The right eyepiece of our binocular needs its own focus trim, and this part turns a finger's twist into that movement. Stations are mm forward of the eyecup.

It turns on a 31.95 mm tube, between a fixed face at 16 (32 to 35 across) and a flange at 24.5. A wave spring, 32.4 x 36 and 0.9 high when free, goes against the flange to give drag; it gives 10 N at a height of 0.55.

The eyepiece cell inside the tube carries two opposite pins, 3 mm thick, centred at station 20 and reaching out to radius 18.2. Straight slots in the tube let them move 1.4 each way and stop them there. The pins are screwed in from outside once this part is on. A rubber grip is stretched over it afterwards and must not slip round. Greased, -10 to 50 °C, 50,000 a year.

Two helical slots, opposite each other, drive the pins: 40° of turn gives 1.4 mm. They run 3° further at each end, so the tube's slots make the stop, not the cam. They pass right through the wall, so the pins can be screwed in from outside.

Acetal slides well on metal, and injection moulding with one side core per slot makes the cams without milling. The cores pull straight, so a slot can follow the true helix at one radius only. It is therefore 3.2 mm wide up to 34.4 mm diameter, where it bears on the pin, and 3.5 mm beyond. At 40° the flanks are 0.11 mm out of line between the bore and 34.4 mm, and the slant takes 0.02 more: in a 3.1 mm slot the 3 mm pin would lack 0.03 mm and the ring would stiffen from about 31° on, while 3.2 mm leaves 0.07. From there to the pin's end the flanks stray another 0.11 mm, so the outer part is 0.15 mm wider on each side. The price is 0.18 mm of play at mid-travel, or 5° of lost turn when the finger reverses; the drag of the cell's seal keeps the cell in place meanwhile.

The ring is 8.45 mm long, which leaves 0.05 mm of float. A recess 36.4 mm across and 0.5 deep holds the spring. The outside is 38 mm, so the pins end below it, and two lugs, 0.7 mm high, between the slots key the rubber.

The model, in FreeCAD:

```python
"""Diopter ring."""

from math import radians, sin

import FreeCAD as App
import Part
from FreeCAD import Vector

PLAY = 0.05
FLANGE_Y = 24.5
RING_REAR = 16
RING_BORE, DIOPTER_D = 32, 38
PIN_D = 3
PIN_Y = 20
CAM_D, CAM_PLAY, CAM_RELIEF = 34.4, 0.2, 0.5  # the slots bear on the pins inside this diameter, and are wider beyond it; the play lets the pins pass at 40 degrees
WAVE_RECESS = (36.4, 0.5)
GRIP_KEY = (5, 3, 0.7)
GRIP_KEY_Y = 21
DIOPTER_STROKE = 1.4
DIOPTER_TURN = 40
DIOPTER_RATE = DIOPTER_STROKE / DIOPTER_TURN


def filled(*outline):
    """The solid that an outline of (diameter, station), filled to the axis, sweeps about Y."""
    points = [(0, outline[0][1]), *[(d / 2, y) for d, y in outline], (0, outline[-1][1])]
    wire = Part.makePolygon([Vector(0, y, r) for r, y in points + points[:1]])
    return Part.Face(wire).revolve(Vector(0, 0, 0), Vector(0, 1, 0), 360)


DIOPTER_FRONT = FLANGE_Y - PLAY  # the part with the fixed face at 16 is screwed up until this float is left, and locked
RECESS_Y = DIOPTER_FRONT - WAVE_RECESS[1]
DIOPTER_BORE = [
    (RING_BORE + 0.2, RING_REAR),
    (RING_BORE + 0.35, RECESS_Y),
    (WAVE_RECESS[0], RECESS_Y),
    (WAVE_RECESS[0], DIOPTER_FRONT),
]


def diopter_slot(play):
    """The pin's helix, seen along the slide that moulds it."""
    r, end = (DIOPTER_BORE[0][0] + CAM_D) / 4, DIOPTER_TURN + 3
    helix = [(r * sin(radians(end * k / 3)), DIOPTER_RATE * end * k / 3) for k in range(-3, 4)]
    rise = (PIN_D + play) / 2
    tip_x, tip_y = helix[-1][0] + rise, helix[-1][1]
    upper = [Vector(8, PIN_Y + y + rise, -x) for x, y in helix]
    lower = [Vector(8, PIN_Y - y - rise, x) for x, y in helix]
    upper_curve = Part.BSplineCurve()
    upper_curve.interpolate(upper)
    lower_curve = Part.BSplineCurve()
    lower_curve.interpolate(lower)
    wire = Part.Wire([
        upper_curve.toShape(),
        Part.Arc(upper[-1], Vector(8, PIN_Y + tip_y, -tip_x), lower[0]).toShape(),
        lower_curve.toShape(),
        Part.Arc(lower[-1], Vector(8, PIN_Y - tip_y, tip_x), upper[0]).toShape(),
    ])
    return Part.Face(wire).extrude(Vector(DIOPTER_D, 0, 0))


# The ring's outside, with a lug between the slots on each side
lugs = [
    Part.makeBox(
        GRIP_KEY[0], GRIP_KEY[1], 2 * GRIP_KEY[2],
        Vector(-GRIP_KEY[0] / 2, GRIP_KEY_Y - GRIP_KEY[1], z - GRIP_KEY[2]),
    )
    for z in (-DIOPTER_D / 2, DIOPTER_D / 2)
]
cam = filled(
    (DIOPTER_D - 0.1, RING_REAR), (DIOPTER_D, GRIP_KEY_Y), (DIOPTER_D - 0.1, DIOPTER_FRONT)
).multiFuse(lugs)

cam = cam.cut(filled(*DIOPTER_BORE))

bearing = diopter_slot(CAM_PLAY)
relief = diopter_slot(CAM_RELIEF).cut(filled((CAM_D, RING_REAR), (CAM_D, FLANGE_Y)))
for angle in (0, 180):
    for slot in (bearing, relief):
        cam = cam.cut(slot.rotated(Vector(0, 0, 0), Vector(0, 1, 0), angle))

result = cam
Part.show(result)
```
